This part holds a vertical screw motor out in front of a post, over a shaker. Datum: the motor's axis, and the part's own underside as z = 0.

The motor is a NEMA 17: 22 mm pilot, M3 threads on a 31 mm square. It stands on top, with its nose pointing down. Its M3 x 12 screws come from below, first through a 4 mm plate that they clamp to your underside, and should enter the motor by about 3 mm.

The post's face is at y 83 and its top at z 44. M4 screws come out of it at x ±13, z 8 and 31. At x 0, z 22 a bundle of leads leaves the post through a grommet whose flange, 18.5 mm across, stands 1.5 mm proud; the leads go on to the motor. A sheet housing behind the motor has its rear face at y 25, with M3 screws at x ±13, z 12 and 36. Keep to 50 mm of width. The drive pushes with 120 N, up or down. Thirty a year.

The 120 N act 83 mm from the post and make 10 N m, so the part wants height at the post and little under the motor. I mill it from one block of 6061, then tumble and powder-coat it, with the threads and the 22 mm bore masked: a coat of some 0.08 mm a side would keep the motor's pilot out.

Behind y 25 it is a 44 mm high block, level with the post's top. Four M4 threads take the post's screws; the upper pair is loaded most, when the force on the arm points down, with about 10,000 / 31 / 2 = 160 N each. Under the motor it thins to a 5 mm floor, which lets the M3 x 12 screws enter the motor by 3 mm. At the floor's root the stress is 120 x 25 / 192 = 16 MPa.

A pocket 30 x 35 mm, 36 mm deep and open below, takes out about 0.1 kg where nobody sees it. A 12.5 mm bore leads the wires straight through, and its mouth is countersunk to clear the grommet's flange. The 46 mm width just takes the motor.

CAD program (OpenSCAD, mm):

```openscad
// Head arm. x and y run from the motor's axis; z is the height above the bench, so the part's underside lies at z = 398.

$fn = 96;
eps = 0.01;

PITCH = [[3, 0.5], [4, 0.7]];  // ISO 261 coarse
CLEAR_M3 = 3.4;  // ISO 273 medium
LEAD_IN = 0.5;
NEMA_17_HOLES = 31;  // hole square
PILOT_BORE = 22;
GROMMET_FLANGE = [18.5, 1.5];
POST_Y = 83;
POST_TOP = 442;
POST_SCREW_X = pair(0, 26);
POST_SCREW_Z = [8, 31];
POST_CABLE_D = 12.5;
POST_CABLE_Z = 420;
HEAD_W = 46;
HEAD_Y = [-23, 25];
HEAD_Z = 398;
HEAD_FLOOR = 5;
HEAD_POCKET = [30, [35, 70], 36];
HEAD_POCKET_R = 8;
HOUSING_SCREW_X = pair(0, 26);
HOUSING_SCREW_Z = [410, 434];

function pair(middle, apart) = [middle - apart / 2, middle + apart / 2];

module slab(xs, ys, zs) {
    translate([xs[0], ys[0], zs[0]])
        cube([xs[1] - xs[0], ys[1] - ys[0], zs[1] - zs[0]]);
}

// The hole tools start at the face, z = 0, and cut along +z.

module drilled(d, depth) {
    translate([0, 0, -eps])
        cylinder(d = d, h = depth + eps);
}

module countersunk(d) {
    translate([0, 0, -eps])
        cylinder(r1 = d / 2 + eps, r2 = 0, h = d / 2 + eps);
}

// A thread at its major diameter; it is drilled three pitches deeper and ends in the drill's point.
module tapped(m, depth) {
    core = m - lookup(m, PITCH);
    deep = depth + 3 * lookup(m, PITCH);
    rotate_extrude()
        polygon([
            [0, -eps],
            [m / 2, -eps],
            [m / 2, depth],
            [core / 2, depth],
            [core / 2, deep],
            [0, deep + 0.3 * core]
        ]);
}

// A reamed or bored seat with its lead-in.
module seat(d, depth) {
    drilled(d, depth);
    countersunk(d + 2 * LEAD_IN);
}

module pocket() {
    width = HEAD_POCKET[0];
    ys = HEAD_POCKET[1];
    deep = HEAD_POCKET[2];
    translate([0, (ys[0] + ys[1]) / 2, HEAD_Z - eps])
        linear_extrude(deep + eps)
            offset(r = HEAD_POCKET_R)
                square([width - 2 * HEAD_POCKET_R, ys[1] - ys[0] - 2 * HEAD_POCKET_R], center = true);
}

difference() {
    union() {
        slab(pair(0, HEAD_W), [HEAD_Y[0], POST_Y], [HEAD_Z, HEAD_Z + HEAD_FLOOR]);
        slab(pair(0, HEAD_W), [HEAD_Y[1], POST_Y], [HEAD_Z, POST_TOP]);
    }

    pocket();

    // NEMA 17 pilot
    translate([0, 0, HEAD_Z + HEAD_FLOOR])
        rotate([180, 0, 0])
            seat(PILOT_BORE, HEAD_FLOOR + eps);

    // motor screws
    for (x = pair(0, NEMA_17_HOLES), y = pair(0, NEMA_17_HOLES))
        translate([x, y, HEAD_Z])
            drilled(CLEAR_M3, HEAD_FLOOR + eps);

    // post screws
    for (x = POST_SCREW_X, z = POST_SCREW_Z)
        translate([x, POST_Y, HEAD_Z + z])
            rotate([90, 0, 0])
                tapped(4, 11);

    // housing screws
    for (x = HOUSING_SCREW_X, z = HOUSING_SCREW_Z)
        translate([x, HEAD_Y[1], z])
            rotate([-90, 0, 0])
                tapped(3, 6);

    // cable hole
    translate([0, POST_Y, POST_CABLE_Z])
        rotate([90, 0, 0]) {
            drilled(POST_CABLE_D, POST_Y - HEAD_Y[1] + eps);
            countersunk(GROMMET_FLANGE[0] + 2 * GROMMET_FLANGE[1] + 1);  // room for the flange of the post's grommet
        }
}
```
